An electric screwdriver hangs on a vertical guide by this piece, and an air cylinder pushes and lifts it here. Datum: spindle axis; x right, y back; z 0 is the underside of the driver's body.

- Body above: 72 x 54, corner radius 8; M3 screws from below at x ±29.5, y ±20.5.
- Spindle housing: 23 across, passes down through; its flange, 30 x 4, lies against the body's underside and must be clamped there.
- Guide's back plate: stands on z 0, centred on y 41.2, x ±16; M4 threads at x ±5, two 4 mm dowels at x ±12, 6 proud.
- Cylinder's lug: bolts on from below at x 23.5 and 32.5, y 40, by M4 screws that stand 8 mm out of it. The rod's line is at x 50, y 40.

The rod gives up to 86 N, the bit 70 N of thrust and 1.2 N m. It must line up again after the driver has been off. 200 a year.

One flat plate can join body, guide and lug, so I mill it from 6061-T6, 11 mm thick, and anodise it black. The thickness gives the lug's screws their 8 mm of thread and sinks the other heads: 3.5 mm for M3 and 4.4 for M4.

Under the body it is 74 x 56 mm. An arm from x −16 to 37 runs back to y 48.2 and carries both the back plate and the lug. The left rear corner is left out, since nothing sits there.

A 23 mm bore lets the housing through. A recess 30.4 mm across and 3.9 deep, ±0.03, takes its flange. The flange is 4 mm thick, so in a recess of 4 mm the pinch is nil, and one cut a few hundredths too deep leaves the housing loose. At 3.9 mm the flange stands 0.1 mm proud and the four M3 screws press it against the body. I ask the housing's designer to hold the flange at 4 mm ±0.03; it then stands 0.04 to 0.16 mm proud, and the body rests on it with that gap to the foot.

Two reamed 4.03 mm holes fit the back plate's dowels, so the driver returns to its line without setting. Where the arm leaves the body, 70 N x 28 mm on a section of 53 x 11 mm gives under 2 MPa.

CAD program (CadQuery, mm):

```python
"""Driver foot. Here z 0 is its own underside; the brief's z 0, on which the back plate stands, is z 11. The body rests 0.1 higher, on the housing's flange."""

import cadquery as cq


def both(size):
    return (-size, size)


CLEAR = {2.5: 2.9, 3: 3.4, 4: 4.5, 5: 5.5, 6: 6.6, 8: 9}
SINK = {3: 6.2, 4: 8, 5: 9.5, 6: 11, 8: 14}
DOWEL_SLIP = 4.03
PLATE = 10
SLIDE_Y = (-37, -25)
FEED_BLOCK_HEIGHT = 13
RAIL_GROOVE = 1.2
CYLINDER = (50, -55)
SPINDLE_Y = -95
DRIVER, DRIVER_RADIUS, DRIVER_SCREW = (72, 54), 8, (29.5, 20.5)
DRIVER_FOOT = 11
BACK_PLATE_Y = SLIDE_Y[0] + RAIL_GROOVE - FEED_BLOCK_HEIGHT - PLATE / 2 - SPINDLE_Y
BACK_SCREW = 5
BACK_DOWEL = 12
LUG_SCREW_X = (23.5, 32.5)
ROD = (CYLINDER[0], CYLINDER[1] - SPINDLE_Y)
HOUSING = 23

DRIVER_SCREWS = [(x, y) for x in both(DRIVER_SCREW[0]) for y in both(DRIVER_SCREW[1])]
FOOT_SCREWS = [(x, BACK_PLATE_Y) for x in both(BACK_SCREW)]
FOOT_DOWELS = [(x, BACK_PLATE_Y) for x in both(BACK_DOWEL)]
LUG_SCREWS = [(x, ROD[1]) for x in LUG_SCREW_X]
HOUSING_FLANGE = (30, 4)
FLANGE_PINCH = 0.1  # the flange stands this far out of its recess, so that the driver's screws clamp it


def make_driver_foot():
    half, front, rear = DRIVER[0] / 2 + 1, -DRIVER[1] / 2 - 1, BACK_PLATE_Y + 7
    foot = (
        cq.Workplane("XY")
        .polyline([(half, front), (half, rear), (-16, rear), (-16, -front), (-half, -front), (-half, front)])
        .close()
        .extrude(DRIVER_FOOT)
    )
    foot = foot.edges("|Z").edges("<X or <Y").fillet(DRIVER_RADIUS)
    foot = foot.edges("|Z").edges(">Y").fillet(2)
    foot = foot.edges("|Z").edges(cq.selectors.NearestToPointSelector((-16, -front, DRIVER_FOOT / 2))).fillet(7)

    recess = (
        cq.Workplane("XY", origin=(0, 0, DRIVER_FOOT - HOUSING_FLANGE[1] + FLANGE_PINCH))
        .circle((HOUSING_FLANGE[0] + 0.4) / 2)
        .extrude(HOUSING_FLANGE[1] - FLANGE_PINCH)
    )
    return (
        foot.pushPoints([(0, 0)]).circle(HOUSING / 2).cutBlind(DRIVER_FOOT)
        .cut(recess)
        .pushPoints(DRIVER_SCREWS).circle(CLEAR[3] / 2).cutBlind(DRIVER_FOOT)
        .pushPoints(DRIVER_SCREWS).circle(SINK[3] / 2).cutBlind(3.5)
        .pushPoints(FOOT_SCREWS).circle(CLEAR[4] / 2).cutBlind(DRIVER_FOOT)
        .pushPoints(FOOT_SCREWS).circle(SINK[4] / 2).cutBlind(4.4)
        .pushPoints(LUG_SCREWS).circle(4 / 2).cutBlind(DRIVER_FOOT)
        .pushPoints(FOOT_DOWELS).circle(DOWEL_SLIP / 2).cutBlind(DRIVER_FOOT)
    )


result = make_driver_foot()
```
